A small drone's nose has a wide opening that must glow evenly white. We need the piece that fills it, 60,000 a year.

Measure x from the centreline, y back from the nose's front face and z up from the ground.

- The nose wall is 1 mm thick. Its front is flat to x = ±14.4, then sweeps back at 45° round a 10 mm corner, whose sharp point would lie at x = ±18.5.
- Seen from the front, half the opening has corners (x, z, radius): (17.5, 54.9, 8), (32.9, 50.2, 3.6), (33.8, 63.9, 2), (28.8, 63.7, 3), (17.3, 61.1, 5). The other half mirrors it.
- At the outer ends the nose's roof comes within about 1 mm of the opening, inside. The nose's floor passes about 0.8 mm below the opening's lower edge.
- Six white LEDs stand in a row on a board at y = 17.6, x within ±20, z from 52 to 61.
- The piece goes in from behind, must not push out through the opening, and should not be the first thing to scrape.
- Outdoor use in dry weather.

The LEDs must not show as six dots, so the bar is milky polycarbonate, which scatters light and takes knocks. Its curved plan and changing height suit injection moulding, drawn forward.

The bar follows the nose in plan and is 1.7 mm thick. Its face lies 0.3 mm below the nose's surface, so the surround scrapes first. At the centre its back is 15.6 mm from the LED board, which gives the light room to spread.

The outer ends need lights of their own. Near x = ±33 the bar has swept back level with the LED board, 13 mm beyond the board's end, where LEDs that look forward send almost no light. So I ask the board's designer for one more white LED at each end, at x = ±20 and z = 58, looking sideways at the bar's end. There it clears the posts that hold the board's ends, which rise to z = 55.

Its light meets the bar's end at 45° from 13 mm away. For equal LEDs that gives cos 45° / 13² = 0.0042, as much as one of the six gives the bar straight ahead of it, 1 / 15.6² = 0.0041. But the centre also gets light from the neighbouring LEDs, and the bar near x = ±28 gets about twice as much from the side LED as the end does. The brightness of all eight is therefore set on a lit sample, which must also show whether the ends look even enough.

A gap of 0.1 mm all round lets it enter the opening. Behind the wall, a flange 1 mm thick reaches 0.7 mm past the opening's edge. It stops the bar from coming out forwards and gives a face for glue. The flange is trimmed to clear the nose's roof and floor by 0.1 mm, which matters at the outer ends, where the space closes in.

CAD program (CadQuery, mm):

```python
"""Light bar. The nose's front face is at y = -103 and +y runs back; x and z are measured as in the brief."""

import math
import cadquery as cq

WALL = 1.0
PLAY = 0.1
SEAM_Z = 50.3
BELLY_Z = 27
SIDE_LEAN = 3
SHOULDER_X, SHOULDER_Y, SHOULDER_R, FLARE = 39, -28, 3.2, 3  # the sides close toward the nose by FLARE degrees
WAIST_X = 25.2
WAIST_Y = -8.5
CREASE_W = 1.1
ROOF = (  # y, crown, half width of the deck, its edge, the crease's step, the shoulder's edge
    (-106, 62.2, 22, 62.0, 0.1, 61.5), (-88, 66.8, 22, 66.5, 0.1, 65.8), (-70, 68.7, 22, 68.3, 0.2, 66.8), (-52, 69.2, 22, 68.5, 0.6, 66.6),
    (-34, 69.0, 22, 68.0, 0.9, 65.9), (-16, 68.3, 21.6, 66.9, 1, 64.4), (2, 67.3, 20.6, 65.7, 1, 62.6), (20, 66.1, 19.2, 64.6, 1, 61),
    (38, 64.8, 17.6, 63.4, 1, 59.5), (56, 63, 15.8, 61.9, 1, 57.8), (74, 60.2, 14, 59.3, 1, 55.6))
NOSE_Y, NOSE_X, NOSE_SWEEP, NOSE_R = -103, 18.5, 45, 10
NOSE_SEAM = ((33.5, -79, 4), (20.5, -89.7, 10))  # x, y, radius
CHIN_Z, CHIN_SLOPE, CHIN_X, CHIN_R = 53.3, 18.5, 31.4, 6  # the underside of the nose
SKIRT_Y = -70.8
BAY_Z = 42.5
LIGHT = ((17.5, 54.9, 8), (32.9, 50.2, 3.6), (33.8, 63.9, 2), (28.8, 63.7, 3), (17.3, 61.1, 5))  # half the window: x, z, radius
LIGHT_SINK, LIGHT_LAP = 0.3, 0.7
PLINTH_Z = 73.5
FAR = 130  # past everything on the fuselage


def tan(degrees):
    return math.tan(math.radians(degrees))


def both(half):
    """Corners or places on the +x side, followed by their mirror images."""
    return [*half, *((-c[0], *c[1:]) for c in reversed(half) if c[0])]


def outline(corners, plane, at, inset=0.0):
    """A closed outline through corners (a, b, radius), moved in by inset."""
    points = [cq.Vector(*c[:2]) for c in corners]
    hand = math.copysign(1, sum(p.cross(q).z for p, q in zip(points, points[1:] + points[:1])))
    bends = []
    for k, corner in enumerate(corners):
        u = (points[k] - points[k - 1]).normalized()
        v = (points[(k + 1) % len(points)] - points[k]).normalized()
        turn = math.atan2(u.cross(v).z, u.dot(v))
        left = cq.Vector(-u.y - v.y, u.x + v.x).normalized()
        tip = points[k] + left * (hand * inset / math.cos(turn / 2))
        radius = max(corner[2] - inset * hand * math.copysign(1, turn), 0.2) if corner[2:] and corner[2] else 0
        reach = radius * abs(math.tan(turn / 2))
        bends.append((tip - u * reach, tip + left * math.copysign(radius / math.cos(turn / 2) - radius, turn), tip + v * reach))
    origin = (0, 0, at) if plane == "XY" else (0, at, 0)
    wire = cq.Workplane(plane, origin=origin).moveTo(bends[0][0].x, bends[0][0].y)
    for bend, following in zip(bends, bends[1:] + bends[:1]):
        if (bend[2] - bend[0]).Length > 1e-6:
            wire = wire.threePointArc(bend[1], bend[2])
        if (following[0] - bend[2]).Length > 1e-6:
            wire = wire.lineTo(following[0].x, following[0].y)
    return wire.close()


def side_x(y):
    return SHOULDER_X + (y - SHOULDER_Y) * tan(FLARE)


def chin_z(y):
    return CHIN_Z - (y - NOSE_Y) * tan(CHIN_SLOPE)


SHOULDER_BACK = (SHOULDER_Y - WAIST_Y) / (SHOULDER_X - WAIST_X)  # y a millimetre of x, along the shoulder's rear face


def roof(inset, floor):
    """The crowned back with its crease and rounded shoulders, from nose to tail."""
    sections = []
    for y, crown, deck, edge, step, shoulder in ROOF:
        rise = (crown - edge) / 0.55
        side = [(side_x(y) - (z - SEAM_Z) * tan(SIDE_LEAN), z, r) for z, r in ((floor - 2 * inset, 0), (shoulder, SHOULDER_R))]
        corners = both([*side, (deck + CREASE_W, edge - step), (deck, edge), (0, edge + rise, 0.9 * deck ** 2 / rise)])
        sections.append(outline(corners, "XZ", y, inset).val())
    return cq.Workplane(obj=cq.Solid.makeLoft(sections))


def nose(inset):
    """The plan of the nose, from the belly to the plinth."""
    out = SHOULDER_X + 8
    plan = both([(NOSE_X, NOSE_Y, NOSE_R), (out, NOSE_Y + (out - NOSE_X) * tan(NOSE_SWEEP)), (out, SHOULDER_Y + 8 * SHOULDER_BACK), (WAIST_X - 8, WAIST_Y - 8 * SHOULDER_BACK)])
    return outline(plan, "XY", BELLY_Z, inset).extrude(PLINTH_Z - BELLY_Z)


def chin(inset):
    """What lies above the sloping underside of the nose."""
    lift = inset * (1 / math.cos(math.radians(CHIN_SLOPE)) - 1)
    sections = []
    for y in (NOSE_Y - 4, SKIRT_Y + 4):
        z = chin_z(y) + lift
        corners = both([(CHIN_X, z, CHIN_R), (CHIN_X + 15, z + 15), (CHIN_X + 15, FAR)])
        sections.append(outline(corners, "XZ", y, inset).val())
    return cq.Workplane(obj=cq.Solid.makeLoft(sections, True))


def window(end, inset):
    """The light's window, extruded back from the front of the nose."""
    return outline(both(LIGHT), "XZ", NOSE_Y, inset).extrude(NOSE_Y - end)


def make_light_bar():
    flange = (
        window(NOSE_SEAM[0][1] - 4, -LIGHT_LAP)
        .intersect(nose(WALL))
        .intersect(roof(WALL + PLAY, BAY_Z))
        .intersect(chin(WALL + PLAY))
    )
    return (
        window(NOSE_SEAM[0][1] - 3, PLAY)
        .intersect(nose(LIGHT_SINK))
        .union(flange)
        .cut(nose(2 * WALL))
    )


result = make_light_bar()
```
